A 35 kg benchtop robot stands on rubber feet on a 6 mm aluminium deck, and must return to the same place whenever it is lifted off and on. Design the stop that it is pushed against: one bears on the side of its base, which begins 12 mm above the deck and leans away by 2 degrees, and another on the 38 mm wide edge of a column that begins 16 mm above the deck. For each stop the deck has two 6.6 mm holes, 38 mm apart, on a line 19 mm behind the contact face. The column's edge lies at one end of its stop: along that line, it runs from 22.5 mm before the first hole to 15.5 mm past it. If an axis hits its bumper, the stop takes up to 1.1 kN. The cell's frame is of 38 mm square profile with 8.2 mm slots, which take M6 nuts. We need 120 a year.

The frame's own profile already has the right size: its slot lies 19 mm behind its face, exactly over the deck's holes. So the stop is a 75 mm offcut of 6063 profile, sawn and otherwise left alone. A double slot nut slides into the lower slot and two M6 screws come up through the deck, so nothing is drilled or tapped. The nut is 60 mm long, and 75 mm covers it with 7.5 mm at each end.

The 38 mm height overlaps the base by 26 mm and the column by 22 mm. The column's push is the worse one. It bears only between the slot's mouth and the rounded upper edge, about 29 mm above the deck, and the block tips about its lower edge, whose 3 mm rounding leaves a lever of 16 mm to the screws: 1100 x 29 / 16 = 1990 N. The middle of the push is 1.5 mm outside the first screw, which therefore takes all of it: 1990 x 39.5 / 38 = 2070 N, which is still little for an M6 screw.

CAD program (build123d, mm):

```python
"""Locating block: x runs along it, and the origin is in its middle, 19 mm above the deck."""

from build123d import *

UP = (0, 0, 1)
FRONT = (1, 0, 0)
RIGHT = (0, 1, 0)
SIDES = (-1, 1)


def pair(half, middle=0):
    return (middle - half, middle + half)


PROFILE = 38
PROFILE_R = 3
PROFILE_BORE = 6.8
HALF = PROFILE / 2
SLOT_W, SLOT_LIP, SLOT_DEPTH, SLOT_INSIDE = 8.2, 4.5, 12.2, 20  # takes slot-8 nuts
CORNER_HOLE, CORNER_HOLE_AT, FLUTES = 4.2, 14.6, (8, 12.5)
BLOCK_L = 75
CUT = Mode.SUBTRACT


def outline(*corners):
    """A polygon; a corner's third number rounds it."""
    with BuildSketch() as shape:
        Polygon(*[corner[:2] for corner in corners], align=None)
        for a, b, radius in [corner for corner in corners if len(corner) == 3]:
            fillet(shape.vertices().sort_by_distance((a, b, 0))[0], radius)
    return shape.sketch


def prism(axis, span, sketch, mode=Mode.ADD):
    """Extrudes a sketch, drawn in the other two coordinates, along an axis."""
    plane, way = {"x": (Plane.YZ, FRONT), "y": (Plane.XZ, RIGHT), "z": (Plane.XY, UP)}[axis]
    extrude(Pos(Vector(way) * min(span)) * (plane * sketch), amount=abs(span[1] - span[0]), dir=way, mode=mode)


def profile_section(fluted=False):
    mouth, lip, floor = SLOT_W / 2, HALF - SLOT_LIP, HALF - SLOT_DEPTH
    flank = [(HALF + 1, mouth), (lip, mouth), (lip, SLOT_INSIDE / 2), (lip - 2, SLOT_INSIDE / 2), (floor, mouth + 0.2)]
    groove = outline(*[(r, -t) for r, t in reversed(flank)], *flank)
    with BuildSketch() as section:
        RectangleRounded(PROFILE, PROFILE, PROFILE_R)
        Circle(PROFILE_BORE / 2, mode=CUT)
        with PolarLocations(0, 4):
            add(groove, mode=CUT)
            with Locations((CORNER_HOLE_AT, CORNER_HOLE_AT)):
                Circle(CORNER_HOLE / 2, mode=CUT)
            if fluted:
                with Locations(*[(HALF, side * at) for at in FLUTES for side in SIDES]):
                    Rectangle(1, 1, rotation=45, mode=CUT)
    return section.sketch


with BuildPart() as offcut:
    prism("x", pair(BLOCK_L / 2), profile_section(fluted=True))

result = offcut.part
```
